- Landing foot that also closes the bottom of a motor pod on a 34 g toy quadcopter. The craft may come down on one foot.
- Datum: pod axis, with z from the ground in mm.
- The pod ends at z 4.7 in four springy fingers. Inside they have lips of 2.9 radius up to z 5.25, whose tops slope outward from there at 45°; above these the bore is about 3.14 in radius.
- The motor, 6 across, ends at z 7.5 and must not slip down.
- Two 0.5 leads leave the motor's bottom and turn into an upright duct on one side. The duct is open outward at 4.4 from the axis, up to z 15.3, and must be covered. The rib around it is 3.3 wide.
- It must come off by hand for a motor change.
- 800,000 a year.

Foot, motor support and duct cover all meet at the pod's bottom, so one ABS moulding does the three jobs.

The plug is 6.4 mm across and ends at z 7.5, right under the motor. Below its rim it steps in to 5.7 mm, which makes room for the fingers' lips. The rim's radius is 0.06 mm over the bore's and keeps the fingers that much open, so the lips catch 0.24 mm of the 0.3 mm by which it overlaps them when shut: enough to hold, yet a firm pull frees it, as the lips' sloped tops ride out over the rim. A notch 2 mm wide in the plug lets the leads out sideways.

From there a strip 3.3 mm wide rises to z 15.1 and covers the duct, 0.15 mm short of its end.

The foot itself is 4.3 mm across with a round end, and hollow, so that its wall stays near 1 mm like the rest. The mould parts under the plug's web and round its rim and needs no slides.

The model, in CadQuery:

```python
"""Foot cap."""

import math
import cadquery as cq

WALL = 1  # all ABS mouldings
DRAFT = 0.6
PLAY = 0.15  # more than the 0.1 that mouldings vary by
WAIST_Z = 15.2
ARM_BOTTOM = WAIST_Z + PLAY / 2
POD_R = 4.2
POD_TOP = 23.5
LIP_R, LIP_Z = 2.9, 5.25  # a lip inside each of the pod's four fingers snaps under the foot cap's plug
DUCT_W, DUCT_R, RIB_W, RIB_R = 1.2, 4.4, 3.3, 5.4
FOOT_R, FOOT_BASE_Z, FOOT_PLUG_R, STRIP_BEVEL = 2.15, 5, 3.2, 0.7
FOOT_WAIST_R, FOOT_BARB_Z = LIP_R - 0.05, LIP_Z + PLAY + FOOT_PLUG_R - LIP_R  # the plug is stepped back under its rim, for the lips
MOTOR_L = 15
MOTOR_Z = POD_TOP - WALL


def prism(x0, x1, width, start, end, taper=DRAFT):
    """Extrudes a rectangle from start to end along Z; the draft narrows it toward end, or widens it if negative."""
    return (
        cq.Workplane("XY", origin=(0, 0, start))
        .center((x0 + x1) / 2, 0)
        .rect(x1 - x0, width)
        .extrude(end - start, taper=taper)
    )


def make_foot_cap():
    """Foot, plug that backs up the motor, and the strip that covers the duct."""
    floor, top, bore = FOOT_BASE_Z + WALL, MOTOR_Z - MOTOR_L, FOOT_R - WALL
    s = math.sqrt(0.5)
    cap = (
        cq.Workplane("XZ")
        .moveTo(0, 0)
        .threePointArc((FOOT_R * s, FOOT_R - FOOT_R * s), (FOOT_R, FOOT_R))
        .lineTo(FOOT_R + 0.05, FOOT_BASE_Z)
        .lineTo(FOOT_WAIST_R, FOOT_BASE_Z)
        .lineTo(FOOT_WAIST_R, FOOT_BARB_Z)
        .lineTo(FOOT_PLUG_R, FOOT_BARB_Z)
        .lineTo(FOOT_PLUG_R - 0.1, top - 0.3)
        .lineTo(FOOT_PLUG_R - 0.4, top)
        .lineTo(FOOT_PLUG_R - WALL + 0.03, top)
        .lineTo(FOOT_PLUG_R - WALL, floor)
        .lineTo(bore + 0.05, floor)
        .lineTo(bore, FOOT_R)
        .threePointArc((bore * s, FOOT_R - bore * s), (0, WALL))
        .close()
        .revolve(360, (0, 0, 0), (0, 1, 0))
    )
    cap = cap.cut(prism(-POD_R, 0, 2, floor, top, -DRAFT))  # the leads leave here
    cap = cap.union(prism(-RIB_R + 0.3, -FOOT_R, DUCT_W, FOOT_BASE_Z, floor, 0))
    cap = cap.union(prism(-RIB_R - 0.2, -DUCT_R - 0.03, RIB_W, FOOT_BASE_Z, ARM_BOTTOM - PLAY))
    return cap.edges("|Y").edges("<X").chamfer(STRIP_BEVEL)


result = make_foot_cap()
```
